A thermostat can only follow a grill plate if its sensor bulb is pressed against the metal. Two of these parts do that, one after the other along the bulb.

- The bulb is copper, 3 mm in diameter and 180 mm long. It lies in a groove and stands 0.2 mm above the floor of a milled recess.
- The recess is 16 mm wide, 86 mm long with round ends, and 1 mm deep. Its centre line is 5.5 mm to one side of the bulb's axis.
- Two M4 threads in its floor are 40 mm apart, 9.5 mm from the bulb's axis. The screw heads are 7.6 mm across.
- The plate reaches 250 °C and cools daily; the pressure must last.
- The soft bulb must not be dented.
- 2,000 a year.

The bulb stands only 0.2 mm proud, so a flat strip screwed down beside it bends by that much and presses it into its groove. No formed shape is needed.

The strip is 15 × 70 mm, which lies in the recess with 0.5 mm to spare at each side. Its two 4.5 mm holes are 4 mm off the centre line, over the threads. The free edge reaches 2 mm past the bulb's axis, so the flat of the strip bears on the copper, not its edge, and the load spreads along 70 mm.

The bend is short: from screw head to bulb it is 9.5 - 3.8 = 5.7 mm. At 0.5 mm thickness that gives up to 1.5 × 190,000 × 0.5 × 0.2 / 5.7² = 880 MPa. Soft stainless would yield at once and let go of the bulb, so the strap is hard-rolled 301 spring strip. It is laser cut and deburred.

CAD program (OpenSCAD, mm):

```openscad
// Bulb strap.

$fn = 96;

CLEAR = [[3, 3.4], [4, 4.5], [5, 5.5], [6, 6.6]];  // clearance holes of metric screws
EDGE_X = 110;
EDGE_Y = -20;
STRAP_L = 70;
STRAP_W = 15;
STRAP_T = 0.5;
STRAP_SPAN = 40;
STRAPS = [for (s = [-1, 1]) [114, EDGE_Y + s * 52]];

module strap() {
    linear_extrude(height = STRAP_T)
        difference() {
            offset(r = 2)
                offset(delta = -2)
                    square([STRAP_W, STRAP_L], center = true);
            for (s = [-1, 1])
                translate([EDGE_X - STRAPS[0][0], s * STRAP_SPAN / 2])
                    circle(d = lookup(4, CLEAR));
        }
}

strap();
```
